Front frame for a twin underwater lamp on a pipe crawler; it clamps both glasses. x is measured from the lamp's middle, z upwards from a datum 2.5 mm below the lamp's underside.
- Housing face: x ±45, z 2.5 to 51, corner radii 7 below and 21 above, with a 1 mm chamfer round its edge.
- Two glass discs, 40 mm across and 3 mm thick, at x ±21.5, z 26.5. Each lies in a pocket 5.4 mm deep between two 1.5 mm rubber gaskets of 35.5 mm bore.
- M5 threads in the face at x ±38.5, z 9, and at x 0, z 43.
- The frame must squeeze the gaskets until it lies flat on the housing, and leave as much light as it can.
- 1 bar of water, sewage, scrapes along pipe walls. 50 a year.

Water presses the glasses inwards, onto the housing, so the frame only has to squeeze the gaskets. The pocket does the measuring: two gaskets and a glass stack up to 6 mm in 5.4 mm, so each gasket loses 0.3 mm once the frame is down.

That squeeze sets the frame's thickness. Squeezing firm rubber by a fifth takes about 1.5 MPa, or 400 N on the 267 mm² of gasket at each glass, and the strip round each window's upper outer side is only 5 to 6 mm wide and without a screw from the lower corner to the top middle. At 3 mm thick it would bow some 0.2 mm off the housing. At 5 mm it bows about 0.05 mm, which costs the two gaskets there less than a tenth of their 0.6 mm of squeeze. The deeper window edge shades a little more of the light that leaves aslant. The screws are M5 x 12, which puts 7 mm of thread into the housing.

The frame is a flat 5 mm plate. Its two 35 mm windows lap each glass by 2.5 mm all round, enough to cover the gasket, and a 0.6 mm chamfer eases their front edges. Between the windows 8 mm of metal remains. The outline stays 1.3 mm inside the housing's, clear of the chamfer, so no edge overhangs to catch on a pipe joint.

Three 5.5 mm holes match the threads, and at least 2.2 mm of metal surrounds each. The plate is milled from 6061-T6 and anodised, which suits sewage and keeps it light at the front of the machine.

CAD program (FreeCAD, mm):

```python
"""Lamp bezel, drawn lying flat: y is the brief's z, and z runs forward from the housing's face."""

import FreeCAD as App
import Part
from FreeCAD import Vector

CLEAR = {1.6: 1.8, 2: 2.2, 2.5: 2.9, 3: 3.4, 4: 4.5, 5: 5.5, 6: 6.4}
LAMP_X = 45
LAMP_LOW = 2.5
LAMP_TOP = 51
LAMP_CORNERS = (7, 21)
LAMP_EYE = (21.5, 26.5)
BEZEL_T = 5  # at 3, the gaskets would bow it 0.2 mm off the housing between its screws
BEZEL_IN = 1.3
BEZEL_WINDOW = 35
BEZEL_SCREWS = [(-38.5, 9), (38.5, 9), (0, 43)]


def drilled(d, depth, lead=0):
    """A hole, with a lead-in chamfer if asked, as a solid below z = 0."""
    corners = [(0, 0), (d / 2 + lead, 0)]
    if lead:
        corners.append((d / 2, -lead))
    corners += [(d / 2, -depth), (0, -depth), (0, 0)]
    section = Part.Face(Part.makePolygon([Vector(x, 0, z) for x, z in corners]))
    return section.revolve(Vector(0, 0, 0), Vector(0, 0, 1), 360)


def lamp_front(thickness, inset=0):
    """A plate with the lamp's outline, its upright edges rounded."""
    x, low, top = LAMP_X - inset, LAMP_LOW + inset, LAMP_TOP - inset
    small, large = (r - inset for r in LAMP_CORNERS)
    plate = Part.makeBox(2 * x, top - low, thickness, Vector(-x, low, 0))
    for y, radius in ((low, small), (top, large)):
        edges = [
            e for e in plate.Edges
            if abs(e.CenterOfMass.y - y) < 1e-3 and abs(e.CenterOfMass.z - thickness / 2) < 1e-3
        ]
        plate = plate.makeFillet(radius, edges)
    return plate


bezel = lamp_front(BEZEL_T, BEZEL_IN)

window = drilled(BEZEL_WINDOW, BEZEL_T, lead=0.6)
for side in (-1, 1):
    bezel = bezel.cut(window.translated(Vector(side * LAMP_EYE[0], LAMP_EYE[1], BEZEL_T)))

screw_hole = drilled(CLEAR[5], BEZEL_T)
for x, y in BEZEL_SCREWS:
    bezel = bezel.cut(screw_hole.translated(Vector(x, y, BEZEL_T)))

result = bezel
Part.show(result)
```
